This bracket holds the top end of a lifting column's ball screw and takes the blow when the lift overruns upward. We need 200 a year.

Datum: the screw axis, and the bearing's lower face as height 0; "behind" is toward the column.
- Bearing 6000 (10 x 26 x 8). Its outer ring must slide as the screw warms.
- Two buffers, 15 mm across with M4 studs 8 mm long, hang from height 0 at 19 mm each side and 11 mm in front. Together they push up with 4.9 kN at worst.
- The column offers a pocket 2 mm deep with its floor 24 mm behind the axis, 72.6 mm wide with corners of 10.2 mm radius, from height -11.5 to a ledge at 32. Clearance holes for M6 are at ±19 mm, heights -5 and 25.
- The 28 mm ball nut rises to height 0.
- The carriage passes round the bracket with a channel 54 mm wide, its floor 20 mm in front of the axis.
- Above height 10, a turning disc reaches 8 mm behind the axis.

The buffers push up 35 mm in front of the pocket's floor: 4.9 kN x 35 mm = 171 N m, which pulls the bracket's lower edge off the column. A plain 10 mm plate would give the screws almost no lever, so the back is 43 mm high, from -11 to 32. The lower M6 pair works about 35 mm below the pressed upper edge and takes some 2.5 kN a screw. The top of the back bears on the ledge, which takes the upward push itself.

I mill it from 6061 in one piece. The plate is 52 mm wide and reaches 19 mm forward, so the carriage's channel clears it. Above the plate the back starts 10 mm behind the axis, clear of the disc. A 32 mm wide relief in the lower part lets the ball nut come up. The 26 mm bore goes straight through without a shoulder, so the bearing floats. The lower threads are 13.5 mm deep, and the upper ones go through the 14 mm leg.

CAD program (CadQuery, mm):

```python
"""Steady bracket."""

import cadquery as cq

PITCH = 1  # M6
LEAD = 0.5  # lead-in chamfer
WEB_Y = 104
SCREW_Y = 82
BRACKET_W, BRACKET_SCREWS = 52, 19
STEADY_H = 10
STEADY_FRONT = -19
STEADY_BEARING = (10, 26, 8)
STEADY_BACK, STEADY_LEG, STEADY_ROWS, STEADY_SUNK, STEADY_RELIEF = (-11, 32), 10, (-5, 25), 2, 32  # the leg stands behind the turning disc; the relief passes the ball nut below the plate, and keeps the bore open above it
BUFFER_TOP = [(-19, -11), (19, -11)]

(low, high), back = STEADY_BACK, WEB_Y + STEADY_SUNK - SCREW_Y


def block(y0, z0, z1):
    """A block of the bracket's full width, from y0 to its back."""
    return cq.Workplane(origin=(0, y0, z0)).box(BRACKET_W, back - y0, z1 - z0, centered=(True, False, False))


def relieved(y0, z0, z1):
    """A block with the relief cut through it."""
    relief = cq.Workplane(origin=(0, 0, z0)).circle(STEADY_RELIEF / 2).extrude(z1 - z0)
    return block(y0, z0, z1).cut(relief)


bracket = (
    block(STEADY_FRONT, 0, STEADY_H)
    .edges("|Z and <Y").fillet(3)
    .union(relieved(0, low, 0))  # the heel, behind the buffers
    .union(relieved(STEADY_LEG, STEADY_H, high))
)

# the outer ring floats as the screw warms
bore_r = STEADY_BEARING[1] / 2
bracket = (
    bracket.copyWorkplane(cq.Workplane("XY"))
    .circle(bore_r).cutBlind(STEADY_H)
    .edges(cq.selectors.BoxSelector((-bore_r - 1, -bore_r - 1, -0.1), (bore_r + 1, bore_r + 1, 0.1), boundingbox=True))
    .chamfer(LEAD)
)

bracket = (
    bracket.copyWorkplane(cq.Workplane("XY"))
    .pushPoints(BUFFER_TOP).circle(4 / 2).cutBlind(STEADY_H)
)

# A blind thread, its core hole two pitches deeper, and the clear holes through the leg
back_face = cq.Workplane("XZ", origin=(0, back, 0))
tapped, clear = [[(x, z) for x in (-BRACKET_SCREWS, BRACKET_SCREWS)] for z in STEADY_ROWS]
for spots, d, depth in (
    (tapped, 6, 13.5),
    (tapped, 6 - PITCH, 13.5 + 2 * PITCH),
    (clear, 6, back - STEADY_LEG),
):
    bracket = bracket.copyWorkplane(back_face).pushPoints(spots).circle(d / 2).cutBlind(depth)

result = bracket
```
